Needed: a cap that clamps a bearing's inner ring to an output hub and centres a thin gear cup on the same axis. Heights are from the hub's end, positive into the hub.

- Hub: 8 mm bore, 7 mm deep. An M6 screw comes through it, threaded from +5 to −2 mm.
- Bearing: inner ring face from 20 to 24 mm diameter, 0.01 mm proud of the hub.
- Cup: its 1 mm thick base, with an 8 mm hole, lies against the cap at −1.5 mm.
- Six M3 screws pass on a 12.5 mm circle from 30 degrees; two 2 mm dowels pass on 13.5 mm, at 0 and 180 degrees. They must not disturb the centring.
- A motor shaft may reach −4 mm.
- Torque through the clamped faces: 6 N m.
- 1,500 a year.

One piece sets both the hub-to-cup centring and the clamping, so both pilots and both faces are turned in one chucking, in C45, then blackened.

The flange is 24 mm across and 1.5 mm thick, and covers the whole face of the inner ring. As the ring stands 0.01 mm proud, the cap presses on it first.

Both pilots are 7.98 mm, 0.02 mm under their bores. The long one goes 5.5 mm into the hub. The short one is 0.9 mm high and stops 0.1 mm inside the cup's base, so whatever clamps the cup presses on the cup and not on the pilot. The M6 thread runs through both, with about 6 mm engaged.

Screw holes are 3.2 mm and dowel holes 2.1 mm, loose enough to leave the centring to the pilots. Friction carries the torque: at 0.12, 6 N m needs 1.3 kN from each M3 screw.

The model, in OpenSCAD:

```openscad
// Bearing cap. Clamps the output bearing's inner ring, and centres the cup on the hub.

$fn = 96;

LEAD = 0.3;  // chamfer of the pilots' ends, and of the flange's edge on the cup's side
PLAY = 0.02;  // of a pilot in its bore
DOWEL_FREE_D = 2.1;  // in cap and cup: their pilots centre them, and the dowels only clock them
CUP_PCD = 12.5;
CUP_SCREWS = 6;
CUP_SCREW_ANGLE = 30;
CUP_HOLE_D = 3.2;
CUP_DOWEL_PCD = 13.5;
ABUTMENT_D = 24;
HUB_BORE = 8;
CENTRE_M = 6;
CAP_H = 1.5;
CAP_BOSS_H = 5.5;
CAP_PILOT_H = 0.9;
CAP_PILOT_D = HUB_BORE - PLAY;
CAP_TIP = -CAP_H - CAP_PILOT_H;
eps = 0.01;

// Places its children evenly on a circle of diameter d.
module circle_of(d, count, start = 0) {
    for (k = [0 : count - 1])
        rotate([0, 0, start + k * 360 / count])
            translate([d / 2, 0, 0])
                children();
}

// A turned piece, from (diameter, z) corners.
module turned(corners) {
    rotate_extrude()
        polygon([for (c = corners) [c[0] / 2, c[1]]]);
}

// A hole through the flange.
module hole(d) {
    translate([0, 0, -CAP_H - eps])
        cylinder(d = d, h = CAP_H + 2 * eps);
}

difference() {
    turned([
        [CENTRE_M, CAP_TIP],
        [CAP_PILOT_D - 2 * LEAD, CAP_TIP],
        [CAP_PILOT_D, CAP_TIP + LEAD],
        [CAP_PILOT_D, -CAP_H],
        [ABUTMENT_D - 2 * LEAD, -CAP_H],
        [ABUTMENT_D, -CAP_H + LEAD],
        [ABUTMENT_D, 0],
        [CAP_PILOT_D, 0],
        [CAP_PILOT_D, CAP_BOSS_H - LEAD],
        [CAP_PILOT_D - 2 * LEAD, CAP_BOSS_H],
        [CENTRE_M, CAP_BOSS_H]
    ]);
    circle_of(CUP_PCD, CUP_SCREWS, CUP_SCREW_ANGLE)
        hole(CUP_HOLE_D);
    circle_of(CUP_DOWEL_PCD, 2)
        hole(DOWEL_FREE_D);
}
```
